One chamber wall of an air shower, through which its filters are serviced. Sizes in mm, from floor and middle line, seen from inside.

- Height 1990. End panels meet it 445 either side, over posts that back the joint.
- Nozzle panel, centred 1280 up: 20 M5 screws round 672 x 1212, pitches 168 and 202; two M5 hangers at ±252, 1888.5 up. A 610 x 610 x 120 filter comes out behind it. 375 Pa pushes it outward.
- Grille, centred 305 up: eight M5 screws round 724 x 484, pitches 362 and 242. A 690 x 450 x 50 filter must tip out behind it.
- Switch plate, centred 394 right, 1385 up: two M5 screws 304 apart; bodies 50 x 245.
- M12 light sensor on the middle line, 580 up.
- Three M8 floor bolts, 31 up, pitch 350.
- No access from behind.
- Wiped with isopropanol.
- 120 a year; no press tools.

Posts back both long edges, so this wall needs no folds of its own. It is a flat 1.2 mm DC01 sheet, 890 x 1990, laser cut and powder-coated with the cabinet.

The openings follow what has to pass through them:
- Upper, 640 x 1180: the 610 filter comes out with 15 to spare each side, and the nozzle panel's screws still lie 16 outside the edge.
- Lower, 694 x 454: tipped, the panel filter measures √(450² + 50²) = 453 across its corners, so it just swings out.
- Switches, 52 x 280: 1 beside the widest body. A strip of 48 remains between this opening and the upper one.

Sheet of 1.2 is too thin to tap, and nobody can reach a nut behind a fitted panel. The M5 places are therefore 6.4 holes for clinch nuts, and the floor bolts get 10.5 holes for weld nuts. The air pushes on the nozzle panel with 375 Pa x 0.64 x 1.18 m² = 283 N, or 14 N a screw.

The part in build123d (millimetres):

```python
"""Switch wall. Chamber wall with the filter and return openings"""

from build123d import *

HEIGHT = 2140
DEPTH = 1000
ROOF_H = 150
CABINET_H = HEIGHT - ROOF_H
SKIN = 1.2
CLINCH = {4: 5.4, 5: 6.4}  # holes for self-clinching nuts
WELD_NUT_HOLE = 10.5
PANEL_R = 5  # corners of screwed panels and of their openings


def grid(us, vs):
    return [(u, v) for v in vs for u in us]


def row(count, pitch, middle=0):
    return [middle + (k - (count - 1) / 2) * pitch for k in range(count)]


def rim(us, vs):
    """The places of a grid that lie on its border."""
    return [(u, v) for u, v in grid(us, vs) if u in (us[0], us[-1]) or v in (vs[0], vs[-1])]


JAMB_RETURN = 55
HEPA_Z, FILTER_PLAY = 1280, 2  # room beside a filter in its welded and coated pocket; filters are made 0 to 3 under their size
PREFILTER_W = 690
PREFILTER_H = 450
RETURN_W, RETURN_H, RETURN_Z = PREFILTER_W + 2 * FILTER_PLAY, PREFILTER_H + 4, 305  # higher than the filter's diagonal, so that it tips out
GRILLE_SCREWS = rim(row(3, 362), row(3, 242))
OPENING_W = 640
OPENING_H = 1180
PANEL_SCREWS = rim(row(5, 168), row(7, 202))
HANGERS = grid(row(2, 504), [PANEL_SCREWS[-1][1]])
HANGER_HOLE = 11
HANGER_D = 6
HANGER_LIFT = (HANGER_HOLE - HANGER_D) / 2
FLOOR_BOLT_Z = 31
FLOOR_BOLTS = row(3, 350)
KEY_HOLE = 12.2
SWITCH_U = 394
CONTROL_Z = 1385
BEAM_Z = 580
CONTROL_OPENING = (52, 280)
CONTROL_SCREWS = grid([0], row(2, 304))


def drill(places, diameter, on=Location(), depth=None):
    """Holes at places on a plane of the piece in work: right through, or so deep to each side of the plane."""
    with Locations(*[on * Pos(*place) for place in places]):
        Hole(diameter / 2, depth)


def cut_out(width, height, at=Location(), depth=10, corner=0):
    """A rectangular opening in the piece in work."""
    with BuildSketch(mode=Mode.PRIVATE) as opening:
        RectangleRounded(width, height, corner) if corner else Rectangle(width, height)
    extrude(at * opening.sketch, depth, both=True, mode=Mode.SUBTRACT)


switches = True

with BuildPart() as wall:
    Box(DEPTH - 2 * JAMB_RETURN, CABINET_H, SKIN, align=(Align.CENTER, Align.MIN, Align.MAX))
    cut_out(OPENING_W, OPENING_H, Pos(0, HEPA_Z), corner=PANEL_R)
    cut_out(RETURN_W, RETURN_H, Pos(0, RETURN_Z), corner=1)
    drill(PANEL_SCREWS, CLINCH[5], Pos(0, HEPA_Z))
    drill(HANGERS, CLINCH[5], Pos(0, HEPA_Z + HANGER_LIFT))
    drill(GRILLE_SCREWS, CLINCH[5], Pos(0, RETURN_Z))
    drill(grid(FLOOR_BOLTS, [FLOOR_BOLT_Z]), WELD_NUT_HOLE)
    drill([(0, BEAM_Z)], KEY_HOLE)
    if switches:
        cut_out(*CONTROL_OPENING, Pos(SWITCH_U, CONTROL_Z), corner=PANEL_R)
        drill(CONTROL_SCREWS, CLINCH[5], Pos(SWITCH_U, CONTROL_Z))

result = wall.part
```
